We need something light inside the outer right wing of a drone, between its spar and the plywood web ahead of the aileron. It keeps two 1.08 plastic skins from buckling, and leaves room for the aileron's servo.

From the root leading edge, with x forward and y toward the tip, the bay runs from y = 520 to 1,014. The spar's rear edge is at x = -112.3 at the inner end and -132.1 at the outer; the web's front face is at x = -222.8 and -217.4. The section is 13% thick with 5% camber, on chords of 234 and 179.

The servo sits on the lower skin in a frame 63 square, centred at x = -171, y = 628, and rises 10 above its cover. Its lead, three 1.1 cores, comes from the inner end at x = -186. Air loads average 1 kPa at 3.8 g. 120 a year.

Rigid foam supports both skins for very little mass. It is routed from a block, from both sides, and lies 0.2 inside the skins for the adhesive.

Nine windows, three across and three along, leave webs of 3.5. The skin spans 32 between them at the inner end and 24 at the outer, but for the lower skin at the lead's channel. All inside corners have a 6.5 radius, to suit one cutter.

The servo's pocket is 65 square, which clears its frame by at least 0.7 all round, as the frame is turned 0.6° with the aileron's hinge. It is cut from below and stops at z = 11.5. Above it the webs are still about 12 high in front and 4 at the back, so the upper skin is supported there too.

A channel 14 wide, also from below, lets the lead in at the inner end and stops at y = 530. Its roof is at z = 15, so the lead can be laid in before the wing is closed. From there to the pocket the lead lies in the rear window at x = -190, close behind the web.

A channel right through to the pocket at y = 596 would cut the rear inner web off the lower skin all the way. The skin would span 68 there and buckle at about 2 MPa, while being 30 K warmer than at bonding alone puts 4 in it. With a span of 32 it bears (68 / 32)² = 4.5 times as much, about 9 MPa. Only the web's first 10, next to the end web, are off the skin.

The part in CadQuery (millimetres):

```python
"""Right outer rear core.

The origin is the root's leading edge, with x forward and z up. The result is mirrored from the left wing's core, so the tip lies toward -y.
"""

import math
import cadquery as cq

GLUE = 0.16
FIT = 0.1
SKIN = 1.08
PLY = 3
ROOT_CHORD, END_CHORD, PANEL, WING_SWEEP = 292, 178, 1024, 80
WING_THICK, WING_CAMBER, CREST, TRAILING_EDGE = 0.13, 0.05, 0.3, 2.4
SPAR_X, SPAR_SWEEP, SPAR_CAP, TIP_LAP = -87.5, 0.04, (8, 1.5), 10
INSIDE = SKIN + 2 * FIT  # ribs, caps and cores lie this deep, behind the skins' bond line
SCRAPE = (1.5, 0.25)  # how wide and deep the skins' long routed edges are scraped on the inside
CORE_WEB = 3.5
CORE_R = 6.5
BAY_ROOF = 11.5
WAY_ROOF = 15
AILERON_FROM = 523
AILERON_HINGE = 0.8
AILERON_HORN_Y = 645
SERVO_LEAD_X = -186
SERVO_WAY = 14
HINGE_GAP = 0.8
HINGE_STRIP = (14, 0.25)
COVER = 52
COVER_SEAT = 0.4
COVER_X = 56
COVER_Y = -16


def upright(corners, z0, z1):
    """A plan drawn out between two heights."""
    return cq.Workplane("XY", origin=(0, 0, z0)).polyline(corners).close().extrude(z1 - z0)


def pocket(x, y, length, width, roof):
    return (
        cq.Workplane("XY", origin=(x, y, -20))
        .rect(length, width)
        .extrude(roof + 20)
        .edges("|Z")
        .fillet(CORE_R)
    )


def foil_z(s, chord, thick, camber, side, edge=TRAILING_EDGE):
    """Height of a NACA four-digit section's upper (1) or lower (-1) face at the fraction s of its chord."""
    half = 5 * thick * (0.2969 * math.sqrt(s) - 0.126 * s - 0.3516 * s ** 2 + 0.2843 * s ** 3 - 0.1036 * s ** 4)
    mean = camber * (1 - ((s - CREST) / (CREST if s < CREST else 1 - CREST)) ** 2)
    return chord * (mean + side * half) + side * s * edge / 2


def foil_points(chord, thick, camber=0.0, inset=0.0, end=1.0):
    """(x, z) from the upper trailing edge round the nose, which lies at the origin, to the lower one."""
    def at(t):
        s = end * (1 - math.cos(t * math.pi / 2))
        return cq.Vector(-s * chord, foil_z(s, chord, thick, camber, 1 if t < 0 else -1))
    points = []
    for k in range(-14, 15):
        way = (at(min(k / 14 + 1e-4, 1)) - at(max(k / 14 - 1e-4, -1))).normalized()
        point = at(k / 14) + cq.Vector(way.y, -way.x) * inset
        points.append((point.x, point.y))
    return points


def wing_chord(y):
    return ROOT_CHORD + (END_CHORD - ROOT_CHORD) * y / PANEL


def wing_x(y, s=0.0):
    return -WING_SWEEP * y / PANEL - s * wing_chord(y)


def wing_z(x, y, side):
    return foil_z((wing_x(y) - x) / wing_chord(y), wing_chord(y), WING_THICK, WING_CAMBER, side)


def foil(y, inset, end):
    points = foil_points(wing_chord(y), WING_THICK, WING_CAMBER, inset, end)
    return (
        cq.Workplane("XZ", origin=(wing_x(y), y, 0))
        .spline(points, parameters=list(range(len(points))))
        .close()
        .val()
    )


def wing_body(y0, y1, inset=0.0, end=1.0):
    return cq.Workplane(obj=cq.Solid.makeLoft([foil(y, inset, end) for y in (y0, y1)], True))


def spar_x(y):
    return SPAR_X - SPAR_SWEEP * y


def aileron_cover():
    """The place of the servo's cover, set out from the aileron's hinge line on the upper skin."""
    ends = [(wing_x(y, AILERON_HINGE), y) for y in (AILERON_FROM, PANEL)]
    a, b = (cq.Vector(x, y, wing_z(x, y, 1) + HINGE_STRIP[1] / 2 + FIT) for x, y in ends)
    at, way = a + (b - a) * ((AILERON_HORN_Y - a.y) / (b.y - a.y)), (b - a).normalized()
    forward = way.cross(cq.Vector(0, 0, 1))
    hinge = cq.Location(cq.Plane(at, forward, forward.cross(way)))

    def level(x, y, side):
        px, py, pz = (hinge * cq.Location((x, y, 0))).toTuple()[0]
        return wing_z(px, py, side) - pz
    fall = level(COVER_X - 20, COVER_Y, -1) - level(COVER_X + 20, COVER_Y, -1)
    seat = cq.Location((COVER_X, COVER_Y, level(COVER_X, COVER_Y, -1)))
    tilt = cq.Location((0, 0, 0), (0, 1, 0), math.degrees(math.atan(fall / 40)))
    return hinge * seat * tilt * cq.Location((0, 0, COVER_SEAT))


def rear_web_x(y, ahead=PLY / 2):
    return wing_x(y, AILERON_HINGE) + HINGE_GAP / 2 + SCRAPE[0] + GLUE + ahead


OUTER_BAY = (AILERON_FROM - PLY, PANEL - TIP_LAP - GLUE)


def lanes(front, back, ends, across, along):
    """Rows of windows between two edges of a core, each edge given as its x at y."""
    def corner(i, j, u, v):
        y = ends[0] + (ends[1] - ends[0] - CORE_WEB) * (j + v) / along + CORE_WEB * (1 - v)
        return front(y) + (back(y) - front(y) + CORE_WEB) * (i + u) / across - CORE_WEB * (1 - u), y
    return [[corner(i, j, u, v) for u, v in ((0, 0), (0, 1), (1, 1), (1, 0))] for j in range(along) for i in range(across)]


def cap_x(y, side):
    """A core's edge ahead of the spar's caps (1) or behind them (-1)."""
    return spar_x(y) + side * (SPAR_CAP[0] / 2 + GLUE)


def make_left_outer_rear_core():
    """From the spar to the rear web, with room for the servo."""
    def front(y):
        return cap_x(y, -1)

    def back(y):
        return rear_web_x(y, PLY + GLUE)

    plan = [(front(y), y) for y in OUTER_BAY] + [(back(y), y) for y in OUTER_BAY[::-1]]
    core = wing_body(OUTER_BAY[0] - 2, OUTER_BAY[1] + 2, INSIDE, 0.95).intersect(upright(plan, -20, 40))
    for window in lanes(front, back, OUTER_BAY, 3, 3):
        core = core.cut(upright(window, -20, 40).edges("|Z").fillet(CORE_R))

    x, y, _ = aileron_cover().toTuple()[0]
    core = core.cut(pocket(x, y, COVER + 13, COVER + 13, BAY_ROOF))
    # The lead's way stops as soon as it opens into the rear window, as it would cut the web beyond off the lower skin
    y0, y1 = OUTER_BAY[0] - 8, OUTER_BAY[0] + 10
    return core.cut(pocket(SERVO_LEAD_X, (y0 + y1) / 2, SERVO_WAY, y1 - y0, WAY_ROOF))


result = make_left_outer_rear_core().mirror("XZ")
```
